- In a robot's knee drive, this part brings the output's angle back through the gears to a magnetic sensor at the rear. No cable runs in it.
- Datum: the blind end of its socket in the output carrier. The socket is 7 mm in bore and reaches 17.5 mm back from there, with a 6.5 mm hole beyond the blind end.
- It then passes through a sun gear of 8 mm bore, which turns 4.9 times as fast, and a rotor of 8.5 mm bore, which turns 31 times as fast. It may touch neither.
- At the rear it carries a ring magnet, 7 mm bore, 13 outside, 2 long, 1.2 g. The magnet's rear face lies 79 mm from the datum, 1 mm from the circuit board.
- Oil, warmth and running shocks.
- 100 a year.

This is a long, thin part with hardly any load, so a length of ground tube does it: sawn to 79 mm, with no other shape. I take stainless 304 because it is practically non-magnetic and leaves the sensor magnet's field alone. It also doesn't rust inside a closed gearbox.

The outside is 6.96 mm, so it slides into the 7 mm socket and the magnet with a thin film of adhesive. The 17.5 mm in the socket give about 380 mm² of bond and keep the tube straight. In the sun gear it has 0.52 mm of air a side.

The wall is about 0.5 mm. The free 61.5 mm then has a stiffness of about 130 N/mm at its tip, and the 1.2 g magnet can't bend it noticeably even in a hard landing. The bore of 6 mm stays empty.

CAD program (FreeCAD, mm):

```python
"""Knee cable tube; at the knee it holds no cable. The blind end of its socket, the datum, lies at z = 4, and its rear end at z = -75."""

import FreeCAD as App
import Part
from FreeCAD import Vector

SLIP = 0.04
GAP = 0.5
CROSSED_WIDTH = 8
FAST_WIDTH = 6
PIN_HEAD = 0.8
THIN_WASHER = 0.5
END_PLAY = 0.1
SHIELD_WEB = 1.5
SHIELD_RIM = 3
TUBE_WALL = 0.5
TUBE_SEAT = 18


class Unit:
    """One size of joint unit. Z is its axis, 0 the housing's front face if its bearing is a slim one, and the output looks toward +Z."""

    def __init__(self, slow_width, fast_hub, carrier_thick, crossed, nut_thick, hollow, wall, stator):
        self.slow_width = slow_width
        self.fast_hub = fast_hub  # on each side of a fast planet's teeth
        self.carrier_thick = carrier_thick
        self.crossed = crossed  # the output bearing: name, bore, width
        self.nut_thick = nut_thick
        self.hollow = hollow  # the bore of the slow sun
        self.wall = wall
        self.stator = stator  # outside, bore, stack, end winding

    fast_long = property(lambda u: FAST_WIDTH + 2 * u.fast_hub)
    tube = property(lambda u: u.hollow - 2 * GAP)
    z_front = property(lambda u: u.crossed[2] - CROSSED_WIDTH)
    z_nut = property(lambda u: u.z_front - u.nut_thick)
    z_bearing = property(lambda u: u.z_nut - u.crossed[2])
    z_carrier = property(lambda u: u.z_bearing - 2)
    z_middle = property(lambda u: u.z_carrier - planet_room(u.slow_width) - u.carrier_thick)
    z_floor = property(lambda u: u.z_middle - planet_room(u.fast_long))
    z_wall = property(lambda u: u.z_floor - u.wall)
    z_stack = property(lambda u: u.z_wall - 1 - u.stator[3] - u.stator[2])
    z_shield = property(lambda u: u.z_stack - u.stator[3] - 1)
    z_rear = property(lambda u: u.z_shield - SHIELD_WEB)
    z_board = property(lambda u: u.z_rear - SHIELD_RIM)


def journal_for(width):
    """The length of a pin that carries a thrust washer and a hub of this width."""
    return THIN_WASHER + width + 2 * END_PLAY


def planet_room(width):
    return round(journal_for(width) + PIN_HEAD + GAP, 3)


KNEE = Unit(slow_width=10, fast_hub=1, carrier_thick=6, crossed=("RA8008", 80, 8), nut_thick=4, hollow=8, wall=2.5,
            stator=(102, 80, 20, 2.5))


def sleeve(bore, outside, low, high):
    base = Vector(0, 0, low)
    return Part.makeCylinder(outside / 2, high - low, base).cut(Part.makeCylinder(bore / 2, high - low, base))


u = KNEE

result = sleeve(u.tube - 2 * TUBE_WALL, u.tube - SLIP, u.z_board + 1, u.z_carrier + TUBE_SEAT)
Part.show(result)
```
